At the tail of an orchard vehicle, a strip stays open between the body sheet and the battery below it, and a rear panel has to cover it. Taking the upper bend of the flat tail face as datum, the 1.5 mm sheet ends 77 mm down and the battery's top lies 107 mm down; the battery is drawn out rearward under the panel, which should reach at least 95 mm down over a width of 340 mm. The sheet has four 4.5 mm holes, 140 mm either side of the middle and 20.5 and 54.5 mm down, reached from inside only; 56 mm lamps sit 294 mm either side, 35 mm down, and five panels a year must bear knocks, mud and spray.

The panel hangs 24 mm below the sheet that holds it, so it has to be stiff by itself. A thick plate of black acetal does that, takes knocks without a coat to chip, and can be cut on a router with no mould for five pieces.

It is 101 mm high and ends 6 mm above the battery. It is about 487 mm across at its widest, which stays clear of the lamps. The face is 21 mm thick at a crease in the middle and falls away by 3.5° to each side, with ten grooves 3 mm deep and bevelled lower edges.

Screws come from inside, so the back has four blind holes, 5 mm wide and 6 mm deep, for M4 inserts. Each lies behind a rib, midway between two grooves, where the plate is still about 12 mm thick.

The sheet's round holes don't suit acetal, which grows far more than steel: 40 °C warmer in the sun, the 280 mm between the inserts outgrow the sheet by about 1.1 mm, and 4.5 mm holes leave the M4 screws only 0.5 mm. The sheet's designer is therefore asked to turn all four into level slots, 4.5 mm high and 5.5 mm long, before a panel is fitted. They give 1.5 mm, and keep the holes' centres, so the inserts stay in line with them.

The part in FreeCAD (millimetres):

```python
"""Grille."""

import FreeCAD as App
import Part
from FreeCAD import Vector
from math import cos, radians, sin, tan

GRILLE = [(191, 458), (248, 382), (185, 357)]  # corners of one half: out from the middle, and height above the ground
GRILLE_THICK, GRILLE_SLOPE, GRILLE_LAND = 21, 3.5, 3  # its face falls away from a crease in the middle; its lower edges are bevelled down to a land
GRILLE_RIBS, GRILLE_PITCH, GRILLE_GROOVE, GRILLE_DEEP = 10, 8.5, 4, 3
GRILLE_SCREWS = [(y, z) for y in (-140, 140) for z in (403.5, 437.5)]
UP = Vector(0, 0, 1)
SIDES = (1, -1)


def outline(points):
    """A face through points; a third number rounds that corner."""
    spots, turns = [Vector(p[0], p[1], 0) for p in points], []
    for k, (at, p) in enumerate(zip(spots, points)):
        a = (spots[k - 1] - at).normalize()
        b = (spots[(k + 1) % len(spots)] - at).normalize()
        half, radius = a.getAngle(b) / 2, p[2] if len(p) == 3 else 0
        turns.append([at + a * (radius / tan(half)), at + (a + b).normalize() * (radius / sin(half) - radius), at + b * (radius / tan(half))] if radius else [at])
    edges = []
    for turn, following in zip(turns, turns[1:] + turns[:1]):
        if len(turn) == 3:
            edges.append(Part.Arc(*turn).toShape())
        edges.append(Part.LineSegment(turn[-1], following[0]).toShape())
    return Part.Face(Part.Wire(edges))


def grille_outline():
    """x runs across from the middle, and y up from the ground: the tail face's upper bend is at y = 458. The back lies on the sheet at z = 0."""
    side = [(*GRILLE[0], 3), (*GRILLE[1], 8), (*GRILLE[2], 8)]
    return outline(side + [(-x, y, r) for x, y, r in side[::-1]])


def grille_grooves():
    return [GRILLE[0][1] - 7.75 - k * GRILLE_PITCH for k in range(GRILLE_RIBS)]


def grille_holes():
    return [Part.makeCylinder(5 / 2, 6 + 1, Vector(y, z, -1)) for y, z in GRILLE_SCREWS]


def grille_lower_edge():
    """The corners between which it is bevelled; the grille lies on the left of them."""
    return [Vector(-y, z, 0) for y, z in GRILLE[1:]] + [Vector(y, z, 0) for y, z in GRILLE[:0:-1]]


def bevel(a, b):
    """What the bevel takes off above the land, along the edge from a to b."""
    along = (b - a).normalize()
    out = along.cross(UP)
    start = a + UP * GRILLE_LAND - along * 50
    corners = [start + out * 10 - UP * 10, start + out * 10 + UP * 30, start - out * 30 + UP * 30]
    return Part.Face(Part.makePolygon(corners + corners[:1])).extrude(along * ((b - a).Length + 100))


def groove(y):
    """The section of a round-bottomed groove, in the middle of the grille."""
    r, bottom = GRILLE_GROOVE / 2, GRILLE_THICK - GRILLE_DEEP
    top = GRILLE_THICK + GRILLE_DEEP
    left, right = Vector(0, y - r, bottom + r), Vector(0, y + r, bottom + r)
    arc = Part.Arc(left, Vector(0, y, bottom), right).toShape()
    sides = Part.makePolygon([right, Vector(0, y + r, top), Vector(0, y - r, top), left])
    return Part.Face(Part.Wire([arc] + sides.Edges))


reach = GRILLE[1][0] + 10

# the creased face, as a section across the grille
low = GRILLE_THICK - reach * tan(radians(GRILLE_SLOPE))
section = Part.makePolygon([
    Vector(-reach, 0, -1),
    Vector(reach, 0, -1),
    Vector(reach, 0, low),
    Vector(0, 0, GRILLE_THICK),
    Vector(-reach, 0, low),
    Vector(-reach, 0, -1),
])
creased = Part.Face(section).extrude(Vector(0, GRILLE[0][1] + 10, 0))
part = grille_outline().extrude(UP * (GRILLE_THICK + 1)).common(creased)

edge = grille_lower_edge()
for a, b in zip(edge, edge[1:]):
    part = part.cut(bevel(a, b))

run, fall = cos(radians(GRILLE_SLOPE)), sin(radians(GRILLE_SLOPE))
for s in SIDES:
    part = part.cut([groove(y).extrude(Vector(s * run, 0, -fall) * reach) for y in grille_grooves()])

part = part.cut(grille_holes())

result = part.removeSplitter()
Part.show(result)
```
